We need the rear wall of a tracked mower's welded chassis, 200 a year; it ties two side plates whose inner faces stand 399 mm either side of the middle and whose rear corners start 195 mm above the floor. An electrical box, 440 mm wide inside with its floor at 237 mm and its ceiling at 501 mm, is welded to the front of the wall, and its batteries, once lifted over the 5 mm rim of their tray, slide out rearward through it; a gasketed door takes M6 screws at 235 mm either side at heights 240, 355 and 470 mm, and on the middle at 222 and 509 mm, while two lid hinges take M6 screws at 87 and 123 mm either side, 527 mm up. The roof sheet's underside lies at about 492 mm at the side plates and 540 mm at 193 mm from the middle, and two travel motors that need cooling air end 48 mm ahead of the wall, on axes 343 mm out and 411 mm up.

The wall has to tie the side plates, frame a door and let air out, all in one plane. A flat laser-cut plate of 4 mm S235 does this without a fold, and it welds to the side plates and the box.

The opening is 434 × 260 mm. Its lower edge is level with the box floor at 237 mm, so the wall adds no step of its own behind the tray's 5 mm rim. At the sides it leaves 3 mm of plate inside the box walls, and 4 mm under the ceiling.

The upper edge follows the roof 1.5 mm below the sheet. Twelve holes of 8.75 mm take pressed-in M6 nuts, eight for the door and four for the hinges, so the mechanic needs no spanner behind the wall. Behind each motor, seven slots of 100 × 10 mm let the warm air out.

CAD program (CadQuery, mm):

```python
"""Tail wall."""

import math
import cadquery as cq

SIDES = (-1, 1)
CLINCH_HOLE = 8.75
BODY_X, SIDE_T = 407, 8  # outer face of the side plates
INNER_X = BODY_X - SIDE_T
TAIL_Y, TAIL_T, TAIL_Z = 560, 4, 195
VENT_PITCH, VENT_W = 22, 10
HOOD_T = 2
ROOF_FALL = 5.5
ROOF_FACET = ((BODY_X + HOOD_T, -125, 558.5), 13, -ROOF_FALL)
BAY_X = 183
HINGE_X = 105
HINGE_Z = 543
HINGE_HOLE = (18, 16)
DRIVE_Z = 336
GEAR_W = 112
GEAR_CENTRES = 75
GEAR_X = INNER_X - GEAR_W / 2
BOX_X = 220
BOX_Z = 235
BOX_TOP = 503
DOOR_BOLT_X = 235
DOOR_BOLT_Z = (240, 355, 470)
DOOR_MID_Z = (222, 509)


def tan(degrees):
    return math.tan(math.radians(degrees))


def roof_z(x, y, under=0):
    """Height of the roof facet, or of the parallel plane so far under it."""
    (x0, y0, z0), fall, rise = ROOF_FACET
    slope_x, slope_y = tan(fall), -tan(rise)
    drop = under * math.sqrt(slope_x**2 + slope_y**2 + 1)
    return z0 - slope_x * (abs(x) - x0) - slope_y * (y - y0) - drop


HINGE_SCREW_X = [s * HINGE_X + k * HINGE_HOLE[0] for s in SIDES for k in SIDES]
DOOR_BOLTS = [(s * DOOR_BOLT_X, z) for s in SIDES for z in DOOR_BOLT_Z] + [(0, z) for z in DOOR_MID_Z]
VENTS = [
    (s * (GEAR_X - 15), DRIVE_Z + GEAR_CENTRES - 25 + i * VENT_PITCH)
    for s in SIDES
    for i in range(-3, 4)
]

edge = [(INNER_X, TAIL_Z), *((x, roof_z(x, TAIL_Y + TAIL_T, HOOD_T + 1.5)) for x in (INNER_X, BAY_X + 10))]

window = (
    cq.Workplane("XZ", origin=(0, 0, (BOX_Z + BOX_TOP) / 2 - 2))
    .rect(2 * BOX_X - 6, BOX_TOP - BOX_Z - 8)
    .extrude(-TAIL_T)
    .edges("|Y")
    .fillet(2)
)

result = (
    cq.Workplane("XZ")
    .polyline(edge + [(-x, z) for x, z in edge[::-1]])
    .close()
    .extrude(-TAIL_T)
    .cut(window)
    .pushPoints(VENTS)
    .slot2D(100, VENT_W)
    .cutBlind(-TAIL_T)
    .pushPoints(DOOR_BOLTS + [(x, HINGE_Z - HINGE_HOLE[1]) for x in HINGE_SCREW_X])
    .circle(CLINCH_HOLE / 2)
    .cutBlind(-TAIL_T)
)
```
